Two rails carry the cloth seat of a folding garden chair, one on each side. Datum: the axis of the guide pin near the rail's rear end; forward and up are positive.

- Guide pin: 8 mm, across the rail.
- Seat pivot: a 10 mm shoulder, 241 mm forward and 25.6 mm up.
- The cloth's side edge has a 6 mm rod sewn in. It must slide in at assembly and never pull out upward or inward.
- Cloth is needed to at least 180 mm ahead of the pivot, and must fall away under the knees.
- A moulded hinge piece enters the rear end by 35 mm; a cap closes the front.
- Cross members join the rails for good; the frame is then oven coated.
- Load: 750 N per rail, 110 mm ahead of the pivot.
- Use: outdoors, in rain.
- Quantity: 40,000 a year, alike on both sides.

Holding a sewn rod along the whole edge calls for a constant section, so I extrude the rail in 6063-T6: 25 mm high, 24 wide, with 2 mm walls. A 7 mm round channel under the top face takes the 6 mm rod; its 3 mm neck lets out only cloth, over lips rounded to R0.6. A countersunk mouth at the rear end leads the rod in. Below the channel a closed chamber gives stiffness and room for the end pieces.

At the pivot the moment is 750 × 110 = 82 Nm. With the hole taken out, the section modulus is about 1,030 mm³, so the stress is 80 MPa against a yield near 170.

The rail starts level, rises at 7° and turns down 19° for the knees. The bends are R150 and R110, over four times the height, so that the channel keeps its shape. The cross holes are 10.3 and 8.3 mm, which leaves room for powder coat. A 5.5 mm hole underneath, near the front, holds the cap.

The model, in FreeCAD:

```python
"""Seat rail. The origin is the middle of its rear end, with X forward and Y up; the guide pin's axis, the brief's datum, lies at (21, -2)."""

import FreeCAD as App
import Part
from FreeCAD import Vector
import math

HINGE_HEIGHT = 595
FRONT_SLOPE = 58
WALL = 2
TUBE_R = 3
FRONT_OFFSET = 26
FRONT_NECK = 44
FRONT_COURSE = [120, (-9, 2800), 76]
SEAT_PIVOT_AT = 170
BARB_AT = 11
BARB_HOLE = 5.5
RAIL_W = 24
RAIL_H = 25
SEAT_START, SEAT_COURSE = (-127, 403.5), [40, (7, 150), 339, (-19, 110), 42]
CHANNEL_D, CHANNEL_Y, CHANNEL_NECK, CHANNEL_WALL = 7, 7.5, 3, 1.5  # for a 6 mm keder
LIP_R, MOUTH_D, MOUTH_L, MOUTH_SINK = 0.6, 7.5, 5, 9.5  # the channel's lips are round, and its mouth leads the keder in
GUIDE_PIN_AT = 21
GUIDE_PIN_Y = -2
GUIDE_PIN_D = 8
COATED_PLAY = 0.3
SEAT_SCREW = {"head": (16, 6), "shoulder": (10, 48), "thread": (8, 11), "pitch": 1.25, "socket": (5, 4), "relief": (6.25, 2)}  # its shoulder is the seat pivot


def span(step):
    return math.radians(abs(step[0])) * step[1] if isinstance(step, tuple) else step


def place(x, y, angle=0):
    return App.Placement(Vector(x, y, 0), App.Rotation(Vector(0, 0, 1), angle))


def station(course, s=math.inf):
    """The place at distance s along a course, X pointing onward."""
    at = App.Placement()
    for step in course:
        run = max(0, min(s, span(step)))
        if isinstance(step, tuple):
            y = step[1] if step[0] > 0 else -step[1]
            turn = place(0, y, step[0] * run / span(step))
            at = at * turn * place(0, -y)
        else:
            at = at * place(run, 0)
        s -= run
    return at


FRONT = place(-SEAT_START[0], HINGE_HEIGHT - SEAT_START[1], -FRONT_SLOPE)
FRONT_LEG = FRONT * place(FRONT_NECK, FRONT_OFFSET)
SEAT_PIVOT = (FRONT_LEG * station(FRONT_COURSE, SEAT_PIVOT_AT)).Base
BORE_TOP = CHANNEL_Y - CHANNEL_D / 2 - CHANNEL_WALL
BORE_W = RAIL_W - 2 * WALL
GUIDE_PIN = Vector(GUIDE_PIN_AT, GUIDE_PIN_Y, 0)
SHOULDER_D = SEAT_SCREW["shoulder"][0]


def swept(section, course):
    edges = []
    start = Vector(0, 0, 0)
    s = 0
    for step in course:
        middle, end = (station(course, s + span(step) * t).Base for t in (0.5, 1))
        if isinstance(step, tuple):
            edges.append(Part.Arc(start, middle, end).toShape())
        else:
            edges.append(Part.makeLine(start, end))
        start = end
        s += span(step)
    return Part.Wire(edges).makePipeShell([section], True, False)


def inner_hole(at, d):
    """A hole right across the rail, through both side walls."""
    return Part.makeCylinder(d / 2, RAIL_W, at - Vector(0, 0, RAIL_W / 2))


def barb_hole(course, y):
    """In the underside of the rail's front end, for the barb of the cap."""
    hole = Part.makeCylinder(BARB_HOLE / 2, 2 * WALL)
    hole.Placement = station(course) * App.Placement(Vector(-BARB_AT, y, 0), App.Rotation(Vector(1, 0, 0), -90))
    return hole


def arc(start, centre, end):
    """The shorter arc from start to end."""
    middle = (start - centre) + (end - centre)
    middle.normalize()
    return Part.Arc(start, centre + middle * (start - centre).Length, end).toShape()


def rounded(corners):
    """Edges through square corners, each given as (y, z, radius)."""
    points = [Vector(0, y, z) for y, z, r in corners]
    edges = []
    start = points[0]
    for i in range(1, len(points) - 1):
        corner, r = points[i], corners[i][2]
        back = points[i - 1] - corner
        onward = points[i + 1] - corner
        back = back * (r / back.Length)
        onward = onward * (r / onward.Length)
        edges.append(Part.makeLine(start, corner + back))
        if r:
            edges.append(arc(corner + back, corner + back + onward, corner + onward))
        start = corner + onward
    edges.append(Part.makeLine(start, points[-1]))
    return edges


def rail_section():
    """The outside of the rail, with the open keder channel."""
    x, y = RAIL_H / 2, RAIL_W / 2
    neck = CHANNEL_NECK / 2
    reach = CHANNEL_D / 2 + LIP_R
    lip_z = neck + LIP_R
    lip_y = math.sqrt(reach**2 - lip_z**2)
    inner = CHANNEL_Y + lip_y  # where the neck meets the round of the lips
    centre = Vector(0, CHANNEL_Y, 0)
    lips = [centre + Vector(0, lip_y, z) for z in (-lip_z, lip_z)]
    ends = [centre + (lip - centre) * (CHANNEL_D / 2 / reach) for lip in lips]
    edges = rounded([
        (inner, neck, 0),
        (x, neck, LIP_R),
        (x, y, TUBE_R),
        (-x, y, TUBE_R),
        (-x, -y, TUBE_R),
        (x, -y, TUBE_R),
        (x, -neck, LIP_R),
        (inner, -neck, 0),
    ])
    edges += [
        arc(Vector(0, inner, -neck), lips[0], ends[0]),
        Part.Arc(ends[0], Vector(0, CHANNEL_Y - CHANNEL_D / 2, 0), ends[1]).toShape(),
        arc(ends[1], lips[1], Vector(0, inner, neck)),
    ]
    return Part.Wire(edges)


def bore_section():
    """The hollow of the rail, which reaches around the channel's housing."""
    housing = CHANNEL_D / 2 + CHANNEL_WALL
    x, y = RAIL_H / 2 - WALL, BORE_W / 2
    return Part.Wire(rounded([
        (x, -housing, 0),
        (BORE_TOP, -housing, TUBE_R),
        (BORE_TOP, housing, TUBE_R),
        (x, housing, 0),
        (x, y, TUBE_R - WALL),
        (-x, y, TUBE_R - WALL),
        (-x, -y, TUBE_R - WALL),
        (x, -y, TUBE_R - WALL),
        (x, -housing, 0),
    ]))


rail = (
    swept(rail_section(), SEAT_COURSE)
    .cut(swept(bore_section(), SEAT_COURSE))
    .cut(inner_hole(SEAT_PIVOT, SHOULDER_D + COATED_PLAY))
    .cut(inner_hole(GUIDE_PIN, GUIDE_PIN_D + COATED_PLAY))
    .cut(barb_hole(SEAT_COURSE, -RAIL_H / 2))
)

mouth_at, forward = Vector(0, CHANNEL_Y, 0), Vector(1, 0, 0)
mouth = Part.makeCylinder(MOUTH_D / 2, MOUTH_L, mouth_at, forward).fuse(
    Part.makeCone(MOUTH_SINK / 2, 0, MOUTH_SINK / 2, mouth_at, forward)
)

result = rail.cut(mouth).removeSplitter()
Part.show(result)
```
